- Task: drive a steered wheel from a differential.
- Datum: the kingpin axis; distances run inward along the axle.
- Wheel end: a rotating cup, bore 12.2 mm, from 6.5 mm outside the datum to 3.2 mm inside, its mouth chamfered 0.4 mm. A 2.5 mm pin crosses it at the datum, through a bronze barrel 5.95 mm across and 10 mm long that the shaft must hold. The joint swings 37° each way.
- Bearing: inner ring 8 x 10.6 mm, from 15 to 20 mm. It locates the shaft endwise and is pushed on from the inner end.
- Differential: a gear with a 5 mm hexagon bore from 97.5 to 105.6 mm. A fixed pin begins at 110.5 mm.
- Housing bore between them: at least 9 mm.
- Torque: 6 N m at peak, reversing. Greased, but dust reaches the outer joint.
- Quantity: 8 a year.

The torque goes through a 5 mm hexagon, so the material is settled there. At 4.92 mm across flats it sees 6000 / (0.188 x 4.92³) = 268 MPa in shear, which tempered 42CrMo4 carries and a mild steel would not. The shaft is turned in one piece with its ball; bore, slot and hexagon are milled, and the ball is hardened against wear.

The 12 mm ball has a 6 mm cross bore for the barrel and a 2.6 mm slot for the pin. The slot ends 4.6 mm inward of the centre, enough for the pin to lean 37°. The neck behind the ball is 6 mm; at 7 mm it would strike the cup's mouth before full swing.

A 10.4 mm collar stops against the bearing's ring at 15 mm, followed by a tight 8.005 mm journal. From there the shaft drops to 7 mm, so the bearing slides over the rest freely. The hexagon reaches from 97 to 106.5 mm, past both ends of the gear's bore.

The model, in OpenSCAD:

```openscad
// Half shaft.

$fn = 96;

eps = 0.01;
edge = 0.4;  // lead-in chamfer of turned pieces
kingpin_x = 112;
tube_end = 97;
shaft_af = 5;
ball_d = 12;
neck_d = 6;
barrel_d = 6;
pin_d = 2.5;
slot_end = 4.6;
small_bearing = [8, 10.6, 16, 5];
journal = small_bearing[0] + 0.005;
half_shaft_l = kingpin_x - 5.5;
hex_l = 9.5;

// Steps of [diameter, end], from z = 0
half_shaft = [
    [neck_d, 12],
    [10.4, kingpin_x - tube_end],
    [journal, kingpin_x - tube_end + 6],
    [7, half_shaft_l - hex_l],
    [6, half_shaft_l]
];

function step_start(steps, k) = k == 0 ? 0 : steps[k - 1][1];

// How far step k stands out from its neighbour j
function rise(steps, k, j) =
    j < 0 || j >= len(steps) ? 1 : (steps[k][0] - steps[j][0]) / 2;

function chamfer(steps, k, j) =
    max(0, min(edge, rise(steps, k, j) / 2, (steps[k][1] - step_start(steps, k)) / 4));

// [r, z] along the steps, with shoulders chamfered
function stepped(steps) = [
    for (k = [0 : len(steps) - 1])
        let (
            r = steps[k][0] / 2,
            start = step_start(steps, k),
            end = steps[k][1],
            a = chamfer(steps, k, k - 1),
            b = chamfer(steps, k, k + 1)
        )
        each concat(
            a > 0 ? [[r - a, start], [r, start + a]] : [[r, start]],
            b > 0 ? [[r, end - b], [r - b, end]] : [[r, end]]
        )
];

// A turned body along z from the origin.
module turned(steps) {
    rotate_extrude()
        polygon(concat([[0, 0]], stepped(steps), [[0, steps[len(steps) - 1][1]]]));
}

// The cuts of a pin-and-barrel joint: bored for the barrel, slotted for the pin.
module joint_cuts() {
    translate([-7, -7, -7])
        cube([14, 14, 2]);
    rotate([90, 0, 0])
        cylinder(d = barrel_d, h = 60, center = true);
    translate([-7, -pin_d / 2 - 0.05, -7])
        cube([14, pin_d + 0.1, slot_end + 7]);
}

// Leaves a hexagon at the end of the shaft.
module hex_cut() {
    translate([0, 0, half_shaft_l - hex_l])
        linear_extrude(hex_l + eps)
            difference() {
                circle(5);
                circle((shaft_af / 2 - 0.04) / cos(30), $fn = 6);
            }
}

difference() {
    union() {
        turned(half_shaft);
        sphere(d = ball_d);
    }
    joint_cuts();
    hex_cut();
}
```
